We need the floor of a scrubber's welded frame. It joins a plastic body above (about 160 kg with full tanks) and 44 kg of batteries to the beams below.

Datum: x forward from the drive axle, y left, z from the top face.
- Body: M8 threads at x −400, −130, 125, y ±219; drain plugs with 19 mm heads at (−300, ±219).
- Below: axle beam webs at x ±52, caster beam webs at x −377 and −253, its cheeks at y ±188 from x −430 to −265, rails at y ±138. Tyre tops lie at z −26, y ±212 to ±268.
- Two 5 mm lift plates pass through from x 52 to 122, outer faces at y 35 and −125.
- M6 screws at (−448, ±28), (−239, ±186), (−213, ±186).
- M22 sockets at (−100, ±184); cable grommets for 20 mm holes at (−160, ±184).
- A 12 mm pin enters at (−414, 0); an 8 mm buffer stem at (25, 40).

A hand must reach the water filter above x 62 to 162, y 48 to 192. Spilt water must run out. 200 a year.

The pan has to reach the body's screws at y ±219, so it spreads over the tyres. At 4 mm thick its underside is at z −4, which leaves 22 mm above them.

I make it a flat laser-cut plate of S235, 645 × 472 mm, powder coated with the welded frame. It has no bends: the beams and rails welded under it give the stiffness, and the plate ties them together.

The lift plates go through slots 5.5 mm wide, which place them before welding. The M6 screws get 8 mm holes that centre weld nuts, since 4 mm is thin for a thread. The drain plugs get 23 mm holes, so they come out from below with the body in place.

Large windows with 20 mm corners let water out, and the left one at x 62 to 162 admits a hand to the filter. The plate between them stays whole along the beams and rails. The tail tapers from 472 to 300 mm.

The part in build123d (millimetres):

```python
"""Frame pan."""

from build123d import *

SIDES = (-1, 1)
UP = (0, 0, 1)
DOWN = (0, 0, -1)
CUT = Mode.SUBTRACT
DRAIN_PLUG_X = -300
DRAIN_PLUG_HEAD = (19, 5)
PAN_TAIL, PAN_HEEL, PAN_FRONT, PAN_HALF, PAN_T = -465, -420, 180, 236, 4
BELLY_Y = 219
BODY_SCREWS = [(x, s * BELLY_Y) for x in (-400, -130, 125) for s in SIDES]
DRAIN_PLUGS = [(DRAIN_PLUG_X, s * BELLY_Y) for s in SIDES]
PAN_GROMMETS = [(-160, s * 184) for s in SIDES]
PAN_SOCKETS = [(-100, s * 184) for s in SIDES]  # the hub motors plug in here from below
PAN_WINDOWS = [((-360, -270), (20, 146)), ((-235, -100), (20, 122))]  # x and y of those under the batteries, on each side
BEAM_T = 4
AXLE_BEAM_WIDTH = 104
CASTER_BEAM_WIDTH = 124
WELD_NUT_HOLE = {6: 8, 8: 10.5}  # DIN 929
PAN_TAIL_WINDOW = ((-446, -390), (50, 146))
CASTER_BEAM_X = -315
STRAP_SCREWS = [(-448, s * 28) for s in SIDES]
DECK_Y = -45
LINK_X = 100
CHEEK_HALF = 80
TOWER_T = 5
BUMPER_STEM = 8
VALVE_X = 25
FILTER_REST_Y = 40
SIDE_SONAR_X = -226
SIDE_SONAR_SCREWS = [(-13, 186), (13, 186)]


def outline(*corners):
    """A sketch through corners (x, y) or (x, y, radius)."""
    with BuildSketch() as sketch:
        with BuildLine():
            Polyline(*[c[:2] for c in corners], close=True)
        make_face()
        for x, y, radius in (c for c in corners if len(c) > 2):
            fillet(sketch.vertices().sort_by_distance((x, y, 0))[0], radius)
    return sketch.sketch


def block(xs, ys, zs, r=0, mode=Mode.ADD):
    """A block between two x, two y and two z (one number stands for plus and minus), with upright edges of radius r."""
    (x0, x1), (y0, y1), (z0, z1) = [sorted(v) if isinstance(v, tuple) else (-v, v) for v in (xs, ys, zs)]
    corners = [(x0, y0), (x1, y0), (x1, y1), (x0, y1)]
    extrude(Pos(0, 0, z0) * outline(*[(*c, r) if r else c for c in corners]), z1 - z0, dir=UP, mode=mode)


def holes(d, points, z0=-300, z1=300):
    """Holes along z."""
    add([Solid.make_cylinder(d / 2, z1 - z0, Plane((x, y, z0))) for x, y in points], mode=CUT)


SWING_WEB = CASTER_BEAM_X - CASTER_BEAM_WIDTH / 2
SWING_X = SWING_WEB - BEAM_T - 33
TOWER_HEEL = AXLE_BEAM_WIDTH / 2 - LINK_X


def battery_windows(x=0):
    for (x0, x1), (y0, y1) in PAN_WINDOWS:
        for s in SIDES:
            block((x0 - x, x1 - x), (s * y0, s * y1), 10, r=20, mode=CUT)


side = [(PAN_FRONT, PAN_HALF, 30), (PAN_HEEL, PAN_HALF, 20), (PAN_TAIL, 150, 20)]
with BuildPart() as p:
    extrude(outline(*side, *[(x, -y, r) for x, y, r in side[::-1]]), PAN_T, dir=DOWN)
    holes(9, BODY_SCREWS)
    holes(DRAIN_PLUG_HEAD[0] + 4, DRAIN_PLUGS)
    holes(20, PAN_GROMMETS)
    holes(22.3, PAN_SOCKETS)
    holes(14, [(SWING_X, 0)])  # the swing pin goes in here
    holes(WELD_NUT_HOLE[6], STRAP_SCREWS + [(SIDE_SONAR_X + x, s * y) for x, y in SIDE_SONAR_SCREWS for s in SIDES])
    holes(BUMPER_STEM, [(VALVE_X, FILTER_REST_Y)])
    block((62, 162), (48, 192), 10, r=20, mode=CUT)  # a hand reaches tap, bowl and union from below, and draws out filter and valve
    for s in SIDES:  # slots for the towers, and windows that drain the well
        block((LINK_X + TOWER_HEEL - 0.3, LINK_X + 22.3), (DECK_Y + s * (CHEEK_HALF + 0.25), DECK_Y + s * (CHEEK_HALF - TOWER_T - 0.25)), 10, mode=CUT)
        block((-36, 36), (s * 140, s * 196), 10, r=20, mode=CUT)
        block(PAN_TAIL_WINDOW[0], tuple(s * y for y in PAN_TAIL_WINDOW[1]), 10, r=20, mode=CUT)
    for xs, ys in (((-36, 36), (-110, 20)), ((-36, 36), (50, 120)), ((62, 162), (-100, 10))):
        block(xs, ys, 10, r=20, mode=CUT)
    battery_windows()

result = p.part
```
